- Closes the underside of a dinosaur's chest between its two side skins.
- Datum: lowest point of the front lip, on the middle plane, 760 mm above ground; distances run rearward.
- Side seams: 146 mm from the middle at the lip, 197 mm at the rear end, 688 mm back. A removable flap follows there.
- The side skins' edges are 10 mm thick at the lip, 32 mm at 94 mm back, and 50 mm from 284 mm on. The outside must run on smoothly.
- The belly is lowest, 745 mm above ground, from 284 to 424 mm back. Rain that gets in must find a way out.
- A neck sleeve slides inside the lip as the neck lifts, by up to 20°; at rest its underside is 16 mm above the panel's outside.
- A gaiter of coated stretch knit closes the gap between lip and neck. It is glued 15 mm over the lip's outside, and rises forward from there to the neck.
- Outdoors, touched by visitors, no structural load. One per figure, 40 figures a year.

Nothing rests on this panel, so moulded foam with a rubber coat suits it and matches the touch of the skins beside it. It leaves its mould downward, and the belly scales are raised 4 to 5 mm in that direction.

The wall follows the side skins' edges: 50 mm over most of the length, which gives a wide glue face, thinning to 10 mm at the lip. That leaves about 6 mm to the neck sleeve at rest; a full wall would foul it. As the neck lifts, the gap narrows to less than 2 mm at about 5°, so a lip that comes out of the mould thick will rub. Try it on the first figure, and pare the lip's inside where it touches.

A 12 mm drain goes through at 354 mm behind the lip, in the middle of the lowest stretch, and takes the water from behind. Ahead of it the thinning wall lets the inner floor fall 25 mm towards the lip, where the gaiter holds the water: with the drain alone, it stands up to 25 mm deep over the lip before it finds a way out. So the lip has a notch on the middle plane, through the whole wall, 8 mm wide and 30 mm long, which is kept free of glue. The gaiter covers the notch's front half, and the belly's outside falls rearward, so the water runs out behind the gaiter's edge; that is to be tested. The scales are coarse and there are no carved folds. The ends of the hollow inside lie 2 mm in, as draft.

The model, in CadQuery:

```python
"""Chest panel with the drain and the lip's notch: panel 0 of three under the belly (1 is the service flap, 2 the groin panel).

Millimetres; x runs rearward, z up from the ground. The brief's datum, the lip's lowest point, lies at x = -904, y = 0, z = 760.
"""

import math
import cadquery as cq

Z = cq.Vector(0, 0, 1)
TORSO = [
    (-1170, 1638, -904, 760, 373, 10, 0),
    (-1060, 1676, -810, 750, 400, 32, 0),
    (-930, 1716, -730, 746, 420, 48, 0),
    (-700, 1803, -620, 745, 448, 50, 0),
    (-480, 1862, -480, 745, 478, 50, 0),
    (-240, 1896, -240, 747, 505, 50, 0),
    (0, 1913, 0, 760, 500, 50, 0),
    (230, 1925, 230, 785, 470, 50, 0),
    (480, 1921, 480, 820, 422, 50, 0),
    (650, 1882, 650, 855, 378, 48, 0),
    (790, 1818, 790, 888, 338, 32, 0),
    (900, 1757, 900, 908, 308, 10, 0),
]
BELLY_SEAM = 157  # degrees round from the spine, where the flanks meet the belly panels
FLAP_ROWS = (5.1, 6.9)  # the service flap lies between these rows of the torso
DRAIN_X, DRAIN_D = -550, 12  # in the middle of the belly's lowest stretch outside; the floor inside is lowest at the lip
NOTCH_LONG, NOTCH_W = 30, 8  # in the lip, on the middle plane: it lets out the water ahead of the drain, behind the gaiter's 15 mm lap
STEP = (36, 42)
SCALE_RISE = 0.14  # of the net's step


def blend(rows, t):
    """The row at place t of a smooth run through the rows; whole t gives the rows themselves."""
    k = max(0, min(int(t), len(rows) - 2))
    s, out = t - k, []
    for i in range(len(rows[0])):
        b, c = rows[k][i], rows[k + 1][i]
        before, here, after = (b - rows[k - 1][i] if k else c - b), c - b, (rows[k + 2][i] - c if k + 2 < len(rows) else c - b)
        p, q = (2 * u * v / (u + v) if u * v > 0 else 0 for u, v in ((before, here), (here, after)))
        out.append((1 + 2 * s) * (1 - s) ** 2 * b + s * (1 - s) ** 2 * p + s * s * (3 - 2 * s) * c + s * s * (s - 1) * q)
    return out


def spread(first, last, count):
    return [first + (last - first) * k / (count - 1) for k in range(count)]


def pairwise(items):
    return zip(items, items[1:])


def paced(point, first, last, count):
    """Places between first and last at which the curve point(t) is cut into nearly even steps."""
    fine = spread(first, last, 200)
    run = [0]
    for a, b in pairwise(fine):
        run.append(run[-1] + math.dist(point(a), point(b)))
    run = [r + 0.25 * run[-1] * k / 199 for k, r in enumerate(run)]
    spots = [(min(sum(r <= s for r in run), 199) - 1, s) for s in spread(0, run[-1], count)]
    return [fine[k] + (fine[k + 1] - fine[k]) * (s - run[k]) / (run[k + 1] - run[k]) for k, s in spots]


def staggered(vs, row):
    """The places across one row of a net; they lie half a step from those of the next row."""
    return [vs[0], *(v + (vs[1] - vs[0]) * (row % 2 - 0.5) / 2 for v in vs[1:-1]), vs[-1]]


def scaly(net, pull):
    """Lifts every third point of a net the way it leaves its mould, which gives six-sided scales."""
    lifted = [list(row) for row in net]
    for i in range(1, len(net) - 1):
        for j in range(3 - 2 * (i % 2), len(net[0]) - 1, 3):
            # the steps are measured on the net as lifted so far
            rise = SCALE_RISE * min((net[i + 1][j] - net[i - 1][j]).Length, (net[i][j + 1] - net[i][j - 1]).Length) / 2
            lifted[i][j] = net[i][j] + pull * rise
    return lifted


def rims(net):
    """The four borders of a net, as lists of points: first row, last row, first column, last column."""
    return [net[0], net[-1], [row[0] for row in net], [row[-1] for row in net]]


def facet(*corners):
    return cq.Face.makeFromWires(cq.Wire.makePolygon(corners, close=True))


def triangles(low, high, k, turn):
    """The two facets between points k - 1 and k of two rows; turn picks the diagonal."""
    a, b, c, d = low[k - 1], low[k], high[k], high[k - 1]
    return [facet(a, b, c), facet(a, c, d)] if turn % 2 else [facet(a, b, d), facet(b, c, d)]


def band(line, room):
    """Facets between two lines of points, each closed by the shorter of the two rungs that could come next."""
    i, k, faces = 0, 0, []
    while i < len(line) - 1 or k < len(room) - 1:
        if k == len(room) - 1 or i < len(line) - 1 and (line[i + 1] - room[k]).Length < (line[i] - room[k + 1]).Length:
            faces.append(facet(line[i], line[i + 1], room[k]))
            i += 1
        else:
            faces.append(facet(line[i], room[k], room[k + 1]))
            k += 1
    return faces


def skin(outer, inner):
    """The solid between the outer net and a room, whose net takes every few of its rows and columns."""
    faces = [face for i, (low, high) in enumerate(pairwise(outer)) for k in range(1, len(low)) for face in triangles(low, high, k, i)]
    faces += [face for low, high in pairwise(inner) for k in range(1, len(low)) for face in triangles(low, high, k, k)]
    faces += [face for line, room in zip(rims(outer), rims(inner)) for face in band(line, room)]
    return cq.Solid.makeSolid(cq.Shell.makeShell(faces))


def thinned(places, fewer, inset=(0, 0)):
    """Every few of the places, with the first and the last moved in."""
    few = [places[round(k)] for k in spread(0, len(places) - 1, fewer)]
    return [few[0] + inset[0], *few[1:-1], few[-1] - inset[1]]


def trunk(rows, inside=False):
    """A trunk as a surface: u runs through the rows, v from the spine (0) down the left side to the belly (pi), and on up the right side."""

    def point(u, v):
        x1, z1, x0, z0, half, wall, bow = blend(rows, u)
        share = math.cos(v) * (0.5 - inside * wall / math.hypot(x1 - x0, z1 - z0))
        return (x0 + x1) / 2 + (x1 - x0) * share + bow * (1 - 4 * share * share), -(half - inside * wall) * math.sin(v), (z0 + z1) / 2 + (z1 - z0) * share

    return point


def trunk_skin(rows, first, last, arc):
    """A stretch of a trunk's skin; the ends of its room lie a little in, for draft."""
    out, room = trunk(rows), trunk(rows, True)
    v0, v1 = map(math.radians, arc)
    length = math.dist(out(first, math.pi / 2), out(last, math.pi / 2))
    us = paced(lambda u: out(u, (v0 + v1) / 2), first, last, max(12, round(length / STEP[0])))
    girth = max(r[4] + (r[1] - r[3]) / 2 for r in rows) / 2 * (v1 - v0)
    rim = [2 / math.dist(out(u, math.pi / 2), out(u + d, math.pi / 2)) for u, d in ((first, 1), (last, -1))]
    vs = spread(v0, v1, max(9, round(girth / STEP[1])))
    outer = [[cq.Vector(*out(u, v)) for v in staggered(vs, i)] for i, u in enumerate(us)]
    room_us = thinned(us, max(7, round(length / 110)), rim)
    room_vs = thinned(vs, min(13, len(vs) // 2 + 1))
    inner = [[cq.Vector(*room(u, v)) for v in room_vs] for u in room_us]
    return skin(scaly(outer, Z * -1), inner)


drain = cq.Workplane("XY", origin=(DRAIN_X, 0, 735)).circle(DRAIN_D / 2).extrude(80)
# starts 20 mm ahead of the lip's lowest point, to cut it open in front
notch = cq.Workplane("XY", origin=(TORSO[0][2] - 20, -NOTCH_W / 2, 735)).box(20 + NOTCH_LONG, NOTCH_W, 80, centered=False)

blank = trunk_skin(TORSO, 0, FLAP_ROWS[0], (BELLY_SEAM, 360 - BELLY_SEAM))
result = cq.Workplane(obj=blank).cut(drain, clean=False).cut(notch, clean=False)
```
